What keeps a drive gear from creeping off its shaft? That is your part, one per robot, 1,500 a year. The shaft is vertical and has an M6 thread in its end. The gear's top face stands 1 mm above that end. The gear's bore opens to 21 mm, and its keyway reaches 12.8 mm from the axis.

Measured from the gear's top face, a rotating table passes 8 mm above, and nothing may come nearer to it than 2 mm, the screw included. A neighbouring gear's tips pass 28.5 mm from the shaft's axis. The gear stands on a shoulder of the shaft, which carries its weight. The teeth are straight, so there is no thrust to hold, only vibration. The gear must come off again for service.

With 6 mm of usable height, a cap screw's 6 mm head on top of a washer would be too tall, so the head is sunk. A countersink for an M6 head goes 3.4 mm deep. A 5 mm disc leaves 1.6 mm of straight hole under it and 3 mm of air below the table.

The diameter of 30 bridges the bore and covers the end of the keyway, so the key can't climb out. It stays 13.5 mm from the neighbouring gear's tips. Because the gear stands proud of the shaft, the disc presses on the gear alone.

It is laser-cut from S355 plate, drilled and countersunk in a jig, tumbled and zinc-plated.

The model, in OpenSCAD:

```openscad
// Pinion washer.

$fn = 96;

END_WASHER_D = 30;
END_WASHER_T = 5;
SCREW_D = 6;
CLEAR = 6.6;
SUNK_HEAD = 2.24;  // diameters, ISO 10642

eps = 0.01;

// The room of a plain hole that runs down from z = 0.
module bore(d, depth, lead = 0) {
    rotate_extrude()
        polygon([
            [0, eps],
            [d / 2 + lead, eps],
            [d / 2 + lead, 0],
            [d / 2, -lead],
            [d / 2, -depth - eps],
            [0, -depth - eps]
        ]);
}

// The room of a clearance hole for an ISO 10642 screw.
module countersunk(d, depth) {
    bore(CLEAR, depth, (SUNK_HEAD * d - CLEAR) / 2);
}

difference() {
    cylinder(d = END_WASHER_D, h = END_WASHER_T);
    translate([0, 0, END_WASHER_T])
        countersunk(SCREW_D, END_WASHER_T);
}
```
